Two parallel members, one each side of the patient's calf, form the frame of a leg exerciser. Distances run from the knee axis towards the foot.

- Knee hinge: a 14.5 mm spigot enters the end, from a shoulder at 21 mm to 31 mm.
- Foot support: a 14.29 mm tube slides inside; its inner end moves between 31.5 and 231.5 mm.
- At 265 mm an M6 clamp screw acts from above, its thread in a boss that is welded on, and a 5 mm snap button springs out on the side facing the leg.
- On one side of the machine only, an M6 screw for a sensor enters a second welded boss from outside at 33 mm. The boss is tapped right through; the screw stops 10 mm from the member's axis, clear of the sliding tube.
- At 233 mm a drive yoke is attached. It pushes along the bed with up to 345 N a side, on a line up to 149 mm below the joint as the frame pitches.
- Sling clips are made to suit.
- Bright, wipeable finish; 3,000 a year.

A member that guides another tube is best a tube itself. Stock of 17.46 × 1.3 mm has a bore of 14.86 mm, which takes the spigot and leaves the sliding tube 0.6 mm of play.

The yoke's push gives at most 345 N × 149 mm = 51 N m. Over a section modulus of 248 mm³ that is 207 MPa, so S235 is enough, with little to spare.

The piece is sawn to 255 mm, from the hinge's shoulder at 21 mm to 276 mm. With the foot fully out, 44 mm of the inner tube is still held.

Three 6.6 mm holes are drilled through one wall each: two at 265 mm, a quarter turn apart, and one at 33 mm. Turned by 90 degrees, the same tube serves the other side. The clamp's and the button's holes change places, and the sensor's hole faces down, where it drains the tube after chroming. One part number and one drilling jig cover both sides.

The part in OpenSCAD (millimetres):

```openscad
/* Calf tube, drawn as on the sensor's side: the knee axis is at x = 0, the foot lies towards -x, the leg towards +y, and z is up.
One tube serves both sides: a quarter turn swaps the holes of clamp screw and snap button. */

$fn = 96;

TUBE_D = 17.462;
TUBE_WALL = 1.3;
COLLAR_TO = 21;
CALF_L = 276;  // from the knee
CALF_KNOB = 265;
CATCH_HOLE = 6.6;  // clearance hole
POD_BOSS = 33;

module straight_tube(d, wall, start, end) {
    translate([start, 0, 0])
        rotate([90, 0, 90])
            linear_extrude(end - start)
                difference() {
                    circle(d = d);
                    circle(d = d - 2 * wall);
                }
}

// [x, turn about x from +z]
CALF_HOLES = [
    [-CALF_KNOB, 0],    // clamp screw
    [-CALF_KNOB, -90],  // snap button
    [-POD_BOSS, 90]     // under the sensor's screw or drain
];

difference() {
    straight_tube(TUBE_D, TUBE_WALL, -CALF_L, -COLLAR_TO);
    for (hole = CALF_HOLES)
        translate([hole[0], 0, 0])
            rotate([hole[1], 0, 0])
                cylinder(d = CATCH_HOLE, h = TUBE_D);
}
```
